- Job: one of two cross-members that carry a drone's batteries and camera between two rail clamps.
- Datum: the aircraft's centre line.
- Each clamp has a level 10.4 mm bore from 66.5 to 94 mm out, and an upright M3 bolt through it at 77.5 mm.
- Saddles of 10 mm bore, 22 mm long, centred 38 mm out on each side, close round it from below and are screwed to the tray.
- A flat battery tray rests on top, level with the crown of a 10 mm round. The load presses down through it, centred 33 mm out on each side.
- Worst load: 37 N per cross-member, at full thrust.
- Keep it light, and cheap at 50 a year.
- Nothing may stick out past the clamps.

Clamps, saddles and tray all ask for a 10 mm round, so I take stock tube of that size with a 1 mm wall. On each side the tray presses with 18.5 N, 44.5 mm from the clamp's bolt, a moment of 820 N mm. Over the tube's 58 mm³ that is 14 MPa, low for phenolic laminate. A solid rod would weigh almost three times as much for strength that isn't needed.

The length is 188 mm, so the ends finish flush with the clamps' outer faces. A 3.4 mm hole crosses the tube at 77.5 mm on each side for the M3 bolts, which stop it from sliding or turning. Both holes are drilled in one jig: they must be parallel, or the second bolt won't enter. Sawing and drilling are the only work, which keeps the price down.

The model, in FreeCAD:

```python
"""Cross tube, drawn along Z from one end; the aircraft's centre line crosses it at Z = 94, and the upright bolt holes run along X."""

import FreeCAD as App
import Part
from FreeCAD import Vector

NX = Vector(-1, 0, 0)
SIDES = (1, -1)
CLEAR = {1.6: 1.8, 2: 2.4, 2.2: 2.5, 2.5: 2.9, 3: 3.4, 4: 4.5, 5: 5.5, 6: 6.6}
RAIL_X = 77.5
CROSS_D = 10
CROSS_WALL = 1
CROSS_L = 188

CROSS_HOLES = [
    Part.makeCylinder(CLEAR[3] / 2, 2 * CROSS_D, Vector(CROSS_D, 0, CROSS_L / 2 + s * RAIL_X), NX)
    for s in SIDES
]
d = CROSS_D
wall = CROSS_WALL
length = CROSS_L
bores = CROSS_HOLES

tube = Part.makeCylinder(d / 2, length)
tube = tube.cut(Part.makeCylinder(d / 2 - wall, length))
for b in bores:
    tube = tube.cut(b)

result = tube
Part.show(result)
```
